A 3.5 kg robot vacuum meets furniture at up to 0.3 m/s, and this piece must touch first and leave no marks. It sits on the bumper's lower edge, a round front of 175 mm radius that starts 21 mm above the floor and leans in 0.6° toward the top; it should cover at least 140° of that front, stay 20 mm clear of the floor so that sills pass, and keep outside a retaining strip that ends at 172.5 mm radius. Yearly need: 500,000.

The blow is small, 0.5 × 3.5 × 0.3² = 0.16 J, so what counts is a soft surface that stands ahead of the hard one. EPDM rubber does that and withstands light and cleaning agents. It is pressed in a shut mould in its final curve, so it does not pull at the bond when fitted.

The strip stands 2 mm proud of the bumper and runs from 20.2 to 29.5 mm above the floor. Its top tapers to a 0.5 mm edge, which leaves little for a table's rail to catch. A lip, 0.8 mm thick, turns 1.6 mm in under the bumper's edge: it sets the height during bonding and covers the hard corner. The lip ends at 173.4 mm radius, 0.9 mm clear of the retaining strip.

It covers about 155° of the front, and its ends are bevelled so that they do not peel when the robot slides along a wall.

The part in CadQuery (millimetres):

```python
"""Soft strip."""

from math import radians, sqrt, tan
import cadquery as cq

DRAFT = 0.6
BUMPER_R = 175
BUMPER_Z = 21
SOFT_T, SOFT_Z, SOFT_TOP, SOFT_END = 2, 20.2, 29.5, -36


def bumper_r(z):
    return BUMPER_R - (z - BUMPER_Z) * tan(radians(DRAFT))


points = [
    (BUMPER_R - 1.6, SOFT_Z),
    (BUMPER_R + SOFT_T, SOFT_Z),
    (BUMPER_R + SOFT_T - 0.15, SOFT_TOP - 2),
    (bumper_r(SOFT_TOP) + 0.5, SOFT_TOP),
    (bumper_r(SOFT_TOP), SOFT_TOP),
    (BUMPER_R, BUMPER_Z),
    (BUMPER_R - 1.6, BUMPER_Z),
]
profile = (
    cq.Sketch()
    .polygon(points + points[:1])
    .vertices(cq.selectors.NearestToPointSelector((*points[1], 0)))
    .fillet(1)
    .reset()
    .vertices(cq.selectors.NearestToPointSelector((*points[2], 0)))
    .fillet(2)
    .reset()
)
strip = cq.Workplane("XZ").placeSketch(profile).revolve(360, (0, 0, 0), (0, 1, 0))

# the ends: all behind SOFT_END goes, and the outer corners are cut back at a slant
edge = sqrt(BUMPER_R ** 2 - SOFT_END ** 2) + 0.6
above = cq.Plane(origin=(0, 0, SOFT_TOP + 1), xDir=(-1, 0, 0), normal=(0, 0, -1))
depth = SOFT_TOP - SOFT_Z + 2
back = (
    cq.Workplane(above)
    .polyline([(-190, SOFT_END), (190, SOFT_END), (190, 180), (-190, 180)])
    .close()
    .extrude(depth, taper=2)
)
corner = (
    cq.Workplane(above)
    .polyline([(edge - 6, SOFT_END + 12), (edge + 6, SOFT_END - 12), (190, SOFT_END - 12), (190, SOFT_END + 12)])
    .close()
    .extrude(depth, taper=2)
)
strip = strip.cut(back).cut(corner).cut(corner.mirror("YZ"))

result = strip
```
